A gearmotor reaches forward through a box column and drives a belt in front of it. This piece holds its gearhead to the column.

Datum: motor axis on the column's front face; angles anticlockwise from the right, seen from the front.

- Gearhead: 52 mm across, pilot 32 × 2 mm, four M5 threads 10 mm deep on a 40 mm circle at 0, 90, 180 and 270°, 12 mm shaft standing out 28 mm.
- The shaft's end must come 54 mm ahead of the column; the pulley's rear flange is 33 mm ahead.
- Column: slots for M4 screws on a 62 mm circle at 30, 160, 225 and 315°, into a clamp ring inside. Keys come from the front.
- Neighbours leave a 74 mm circle at mid-adjustment.
- Belt pull 52 N, 40 mm ahead of the column; motor 1.2 kg, shaken at 8 Hz.
- 40 a year.

The shaft's position puts the gearhead's face 26 mm ahead of the column, so the mount is a cup that the gearhead enters from behind. A 6 mm front wall makes it 32 mm long, 1 mm short of the pulley.

I turn it from 6061. The open end, the 52.5 mm bore with its floor and the 32.05 mm pilot seat come from one chucking, so the shaft stays square to the column. Four M5 screws are countersunk in the front wall, clear of the pulley, and an 18 mm hole passes the shaft.

The M4 screws run the full length of the side wall, which is 9.75 mm thick. Their heads sink 4.4 mm into 8 mm counterbores. On the 62 mm circle these need a 72 mm outside, which leaves 1 mm of rim beside them, and less at the chamfer.

A radial M6 screw near the open end steadies the gearhead against shaking.

The model, in CadQuery:

```python
"""Motor mount."""

from math import cos, radians, sin
import cadquery as cq

MOUNT_D, MOUNT_L, STEADY_AT, STEADY_Z = 72, 32, -25, 11
MOUNT_WALL, MOUNT_PCD, MOUNT_WAY_D = 6, 62, 18
MOUNT_ANGLES, MOUNT_COUNTERBORE = (30, 160, 225, 315), (8, 4.4)  # as the column's slots, where a key from the front passes the belt
GEARBOX_D = 52
PILOT_D = 32
PILOT_H = 2
MOTOR_PCD = 40
MOUNT_BORE, MOUNT_PILOT, MOUNT_PILOT_DEEP = GEARBOX_D + 0.5, PILOT_D + 0.05, PILOT_H + 0.2
BEVEL = 0.8
EDGE = 0.5
CLEAR = {2.5: 2.9, 3: 3.4, 4: 4.5, 5: 5.5, 6: 6.6, 8: 9, 12: 13}
SUNK_D = {3: 6.72, 4: 8.96, 5: 11.2}  # ISO 10642 heads


def polar(radius, angle):
    return radius * cos(radians(angle)), radius * sin(radians(angle))


def rim_of(angle, radius, z):
    """A frame on a round piece's rim, with z outward."""
    return cq.Plane(origin=(*polar(radius, angle), z), xDir=(0, 0, -1), normal=(*polar(1, angle), 0))


MOUNT_SCREWS = [polar(MOUNT_PCD / 2, a) for a in MOUNT_ANGLES]
MOTOR_SCREWS = [polar(MOTOR_PCD / 2, a) for a in range(0, 360, 90)]

mount = (
    cq.Workplane("XY")
    .circle(MOUNT_D / 2)
    .extrude(MOUNT_L)
    .edges("%CIRCLE")
    .chamfer(BEVEL)
    .faces("<Z")
    .workplane()
    .hole(MOUNT_BORE, MOUNT_L - MOUNT_WALL)
    .faces("<Z")
    .edges(cq.selectors.RadiusNthSelector(0))
    .chamfer(EDGE)
    .faces("<Z")
    .workplane()
    .hole(MOUNT_PILOT, MOUNT_L - MOUNT_WALL + MOUNT_PILOT_DEEP)
    .faces(">Z")
    .workplane()
    .hole(MOUNT_WAY_D)
    .faces(">Z")
    .workplane()
    .pushPoints(MOTOR_SCREWS)
    .cskHole(CLEAR[5], SUNK_D[5], 90)
    .faces(">Z")
    .workplane()
    .pushPoints(MOUNT_SCREWS)
    .cboreHole(CLEAR[4], *MOUNT_COUNTERBORE)
)

steady = cq.Workplane(rim_of(STEADY_AT, MOUNT_D / 2, STEADY_Z)).circle(6 / 2).extrude(-MOUNT_D / 4)

result = mount.cut(steady)
```
